- Forty a year are needed, two per aircraft.
- Each holds down one side of a removable equipment deck in an unmanned aircraft.
- The deck is 4 mm sheet, 320 mm long. It rests on top of a square tube, 25 mm with a 1.5 mm wall, that runs along each side.
- Two M4 × 12 screws come down through the deck, 260 mm apart, 6.1 mm inboard of the tube's inner face.
- The piece must stay in place when the deck is off, and its top must lie level with the tube's.
- Room: 30 mm inboard of the tube and 40 mm below the deck.
- Load: deck and equipment, 3 kg, at 2 g. The deck comes off for service.
- Dry interior.

The deck already rests on the tube, so this piece only has to give its screws some thread. The tube's 1.5 mm wall would hold barely two turns of M4, too few for a deck that comes off repeatedly.

A solid 6061 bar glued to the tube's inner face solves that. At 12 mm wide it puts the screw line on its own middle, with 0.1 mm for glue. It is 16 mm high: the thread is 10 mm deep, and its core hole goes down 12.1 mm and stays blind. The screws reach 8 mm into it.

The load is 3 × 9.81 × 2 = 59 N over four screws, so strength decides nothing. The length of 300 mm leaves 20 mm of bar beyond each screw and gives a long bond. The bar is sawn and tapped twice; no face needs milling.

CAD program (FreeCAD, mm):

```python
"""Deck rail.

The bar runs along z from one end. Its top, which takes the screws, faces +y; y 0 is at half its height.
"""

import FreeCAD as App
import Part
from FreeCAD import Vector

RAIL, RAIL_Y, RAIL_SCREW_Y = (12, 16, 300), 1410, (1430, 1690)  # the avionics deck unscrews from two rails
PITCHES = {3: 0.5, 4: 0.7, 5: 0.8, 6: 1, 8: 1.25, 10: 1.5}


def bit(at, along, d, depth):
    """The room of a tapped hole; a tap's core hole goes three pitches deeper."""
    thread = Part.makeCylinder(d / 2, depth + 4, at - along * 4, along)
    core = Part.makeCylinder((d - PITCHES[d]) / 2, depth + 3 * PITCHES[d], at, along)
    return thread.fuse(core)


FORE = Vector(0, -1, 0)

rail = Part.makeBox(*RAIL, Vector(-RAIL[0] / 2, -RAIL[1] / 2, 0))
for y in RAIL_SCREW_Y:
    rail = rail.cut(bit(Vector(0, RAIL[1] / 2, y - RAIL_Y), FORE, 4, 10))

result = rail
Part.show(result)
```
